Under a pool-cleaning robot, suction must be drawn along the floor and not from the open side. Please design the strip that closes most of the gap on the outer side of each intake row. The hull's flat underside is 12 mm above the floor and 550 wide. Seven 3.5 mm thread-forming screws hold the strip, in one line at 85 mm pitch, the middle one on the machine's centre. The longer intake row is 491 long, and its near edge lies 10.7 mm from the screw line. Leaves and hair must get past, and the strip must not rub on a flat floor: leave 3 to 6 mm. It works in chlorinated water to 35 °C. Two go on each machine, 3,000 a year.

A stiff strip would hold leaves back, so this one is pressed in EPDM, which stands chlorine and bends. It is 530 long, a little more than the intake row, and has one section throughout.

The foot is 12 wide and 2.5 thick, with seven 3.9 holes for the screws. From its inner edge a lip leans down toward the intakes and ends 7.5 below the hull, which leaves 4.5 to the floor. Its tip reaches 14 from the screw line, just under the edge of the intakes, so the water has to pass close to the floor before it rises.

The lip thins from about 2.6 at its root to 1.3 at its tip. So the tip yields first when a leaf pushes through, while the root holds the lip's angle.

CAD program (FreeCAD, mm):

```python
"""Skirt. The lip narrows the gap to the floor, so that the intakes draw along it; it bends aside for leaves."""

import FreeCAD as App
import Part
from FreeCAD import Vector

CLEAR = {2.9: 3.2, 3: 3.4, 3.5: 3.9, 4: 4.5, 4.2: 4.6, 4.8: 5.2, 5: 5.5, 6: 6.6}
SKIRT_L = 530
SKIRT_T = 2.5
SKIRT_FOOT = 12
SKIRT_LIP = (8, 7.5)
SKIRT_SCREWS = [85 * k for k in range(-3, 4)]


def bore(d, z0, z1, at=(0, 0)):
    return Part.makeCylinder(d / 2, abs(z1 - z0), Vector(*at, z0), Vector(0, 0, z1 - z0))


def skirt_section():
    """In (y, z) from the screws on the hull's underside: a flat foot, and a lip that leans toward the intakes."""
    half, (reach, drop) = SKIRT_FOOT / 2, SKIRT_LIP
    return [(half, 0), (-half, 0), (-half - reach, 0.8 - drop), (1 - half - reach, -drop), (1 - half, -SKIRT_T), (half, -SKIRT_T)]


points = [Vector(-SKIRT_L / 2, y, z) for y, z in skirt_section()]
skirt = Part.Face(Part.makePolygon(points + points[:1])).extrude(Vector(SKIRT_L, 0, 0))
skirt = skirt.cut([bore(CLEAR[3.5], 0, -SKIRT_T, (x, 0)) for x in SKIRT_SCREWS])

result = skirt
Part.show(result)
```
